The barrel of a small air cylinder, clamped between two end blocks.

- The blocks' inner faces stand 40 mm apart. Each has a seat 24.0 mm across and 3.2 mm deep, whose floor the barrel's end bears on. The last 0.6 mm of the seat's wall, at its mouth, is a lead-in cone.
- Sealing in each seat: an O-ring of 22 mm bore and 1 mm cord.
- A piston with 18.7 mm lands runs 12.7 mm inside. Its lip seals suit a 19.05 mm bore and measure 19.55 mm when free.
- A magnet in the piston must work switches outside.
- Four tie rods of 4.8 mm pass at the corners of a 25.4 mm square and clamp with 6.2 kN in all.
- Proof pressure 15 bar, -23 to 74 °C.
- 1,000 a year.

The switches rule out ordinary steel, so I take drawn 6063-T6 tube, 25.4 mm outside. It passes the tie rods with 2.9 mm to spare. The bore is honed over size by what the coat will take up, hard anodised against wear from the seals and then polished; the 19.05 mm holds for the finished bore.

Length is 40 plus two seats, 46.4 mm. Each end is turned to a 23.95 mm pilot, 3.8 mm long, so that the end face bears on the seat's floor before the pilot's shoulder touches the block.

The O-ring grooves start 0.9 mm from the ends and are 1.5 mm wide. They finish 0.2 mm before the seat's lead-in cone. A 22.5 mm root leaves 0.75 mm for the cord, a squeeze of a quarter. The groove is the weakest section: 6.2 kN over about 103 mm² is 60 MPa.

Each mouth opens at 15° over 1.5 mm to 19.85 mm, wider than a free seal lip, so the piston enters without cutting its seals.

The model, in build123d:

```python
"""Tube."""

from math import radians, tan
from build123d import *

INCH = 25.4
BORE = 3 / 4 * INCH
EDGE = 0.3  # broken edges and the mouths of holes
FIT = 0.05  # play of a pilot, taken off the shaft
GROOVE_W, GROOVE_DEPTH = 1.5, 0.75  # depth from the wall that the ring seals on
GAP = 40
RECESS_D, RECESS_DEPTH = 24, 3.2  # seat of the tube
LEAD_IN = 0.6
LEAD_ANGLE = 30
TUBE_D, TUBE_L = INCH, GAP + 2 * RECESS_DEPTH
PILOT_D, PILOT_L = RECESS_D - FIT, RECESS_DEPTH + 0.6
TUBE_GROOVE = 0.9  # from each end
MOUTH_L, MOUTH_ANGLE = 1.5, 15  # lead-in for the piston seals


def half_section(*corners, plane=Plane.XZ):
    """Half of a round piece's section, from (diameter, height) corners."""
    with BuildSketch(plane) as section:
        Polygon(*[(d / 2, z) for d, z in corners], align=None)
    return section.sketch


def band(inner, outer, start, width):
    """Section of a plain ring or of a groove."""
    return half_section((inner, start), (outer, start), (outer, start + width), (inner, start + width))


def lead_in(d, depth, length=LEAD_IN, angle=LEAD_ANGLE):
    """Cone that leads a seal into a bore."""
    return (d + 2 * length * tan(radians(angle)), depth), (d, depth + length)


def stepped_hole(mouth, way, *wall):
    """Cuts a hole into the piece in work, along way from mouth; wall lists (diameter, depth)."""
    across = Plane(mouth, z_dir=way).x_dir
    plane = Plane(mouth, x_dir=across, z_dir=across.cross(Vector(way)))
    floor = [(0, wall[-1][1])] if wall[-1][0] else []
    revolve(half_section((0, wall[0][1]), *wall, *floor, plane=plane), Axis(mouth, way), mode=Mode.SUBTRACT)


def rims(part, d, *heights):
    """The circular edges of one diameter at the given heights."""
    circles = part.edges().filter_by(GeomType.CIRCLE)
    return [e for e in circles if abs(2 * e.radius - d) < 1e-3 and any(abs(e.arc_center.Z - z) < 1e-3 for z in heights)]


root = RECESS_D - 2 * GROOVE_DEPTH
with BuildPart() as tube:
    revolve(band(BORE, TUBE_D, 0, TUBE_L), Axis.Z)
    for start in (0, TUBE_L - PILOT_L):
        revolve(band(PILOT_D, TUBE_D, start, PILOT_L), Axis.Z, mode=Mode.SUBTRACT)
    chamfer(rims(tube, PILOT_D, 0, TUBE_L), EDGE)
    # O-ring grooves and lead-ins for the piston seals
    for start in (TUBE_GROOVE, TUBE_L - TUBE_GROOVE - GROOVE_W):
        revolve(band(root, TUBE_D, start, GROOVE_W), Axis.Z, mode=Mode.SUBTRACT)
    for end, way in ((0, 1), (TUBE_L, -1)):
        stepped_hole((0, 0, end), (0, 0, way), *lead_in(BORE, 0, MOUTH_L, MOUTH_ANGLE))

result = tube.part
```
